An instrument box has a lid and, in its front left corner, a separate mast plate. A foam gasket runs under the seam between them and has nothing to press on. Give it a support.

Datum: the box's middle, x left, y rearward, z from its underside.

- Seam: along x = -8 from the front to y = -54, diagonally to (42, -4), then along y = -4 to the left wall.
- Gasket: underside at z = 98, 8 mm wide on the seam, plus a 12 mm disc round an M3 lid screw at (12, -22). This screw needs a thread, and the lid a stop at z = 101. The foam pushes with 0.4 N per mm.
- Posts: at (13, -74), (103, -74), (44, -15) and (103, -15), 12 mm shoulders at z = 96, 8.5 mm spigots above.
- Mast foot with screw heads: 72 mm circle about (58, -60), passing through. Its cross bolt is lowered through with it, and ends 37 mm behind the circle's middle.
- Left wall x = 123, front lip's edge y = -105.

Ten a year, inside the box.

The posts' shoulders lie 2 mm below the gasket, so 2 mm sheet brings the support level with it. The foam's push is light, about 80 N along the whole seam. Laser-cut 5052-H32 is enough, tumbled so that its edges don't cut leads.

The plate reaches 16 mm beyond the seam on the lid's side. That carries the gasket's disc round the lid screw, which extends 14.5 mm. A 5.4 mm hole there takes a pressed-in M3 standoff, which is both thread and stop. A reach of 15 mm would carry the disc too, but the hole's middle would lie only 6.5 mm from the plate's diagonal edge; makers ask for about 7 mm with this size, or the edge bulges and the grip suffers. 16 mm gives 7.5 mm.

The posts' holes are 9.5 mm, 1 mm over the spigots, so the plate drops on easily and still rests on the shoulders. The mast's opening is 78 mm, which clears the screw heads by 3 mm all round, and the cross bolt's end by 2 mm as the mast comes down. Towards wall and lip I leave 0.5 mm. No screws hold the plate down: the gasket presses it onto the posts.

The part in CadQuery (millimetres):

```python
"""Backing plate. Lies on the posts' shoulders, level with the box's lips, and backs the gasket under the seam. Origin: in the box's middle, level with the plate's own underside, which lies 96 above the box's underside"""

import math
import cadquery as cq

SHEET = 2
BOX = 250
BOX_Y = -76
BOX_LIP = 20
LID_GAP = 3
LEDGE_SCREW = (12, -22)
LID_STANDOFF = 5.4
MAST_X = 58
MAST_Y = -136
PLATE_X = -66
PLATE_Y = 56
PLATE_CORNER = 50
PLATE_PLAY = 0.5
BACKING_LEDGE, BACKING_HOLE, POSTS = 16, 78, [(-45, -14), (45, -14), (-14, 45), (45, 45)]  # from the mast's axis
POST_SPIGOT = (8.5, SHEET + LID_GAP)


def shifted(points, dx, dy):
    return [(x + dx, y + dy) for x, y in points]


MAST_IN_BOX = (MAST_X, MAST_Y - BOX_Y)


def mast_corner(grown, right=BOX / 2, front=-BOX / 2):
    """The mast plate's corner of the box, seen from the box's middle, with its three inner edges moved out by grown."""
    x, y = MAST_IN_BOX[0] + PLATE_X - grown, MAST_IN_BOX[1] + PLATE_Y + grown
    cut = PLATE_CORNER + grown * (2 - math.sqrt(2))
    return [(x, front), (right, front), (right, y), (x + cut, y), (x, y - cut)]


plate = (
    cq.Workplane("XY")
    .polyline(mast_corner(BACKING_LEDGE, BOX / 2 - SHEET - PLATE_PLAY, BOX_LIP + PLATE_PLAY - BOX / 2))
    .close()
    .extrude(SHEET)
    .edges("|Z")
    .fillet(2)
)
for places, d in (([MAST_IN_BOX], BACKING_HOLE), (shifted(POSTS, *MAST_IN_BOX), POST_SPIGOT[0] + 1), ([LEDGE_SCREW], LID_STANDOFF)):
    plate = plate.faces(">Z").workplane(origin=(0, 0, 0)).pushPoints(places).hole(d)

result = plate
```
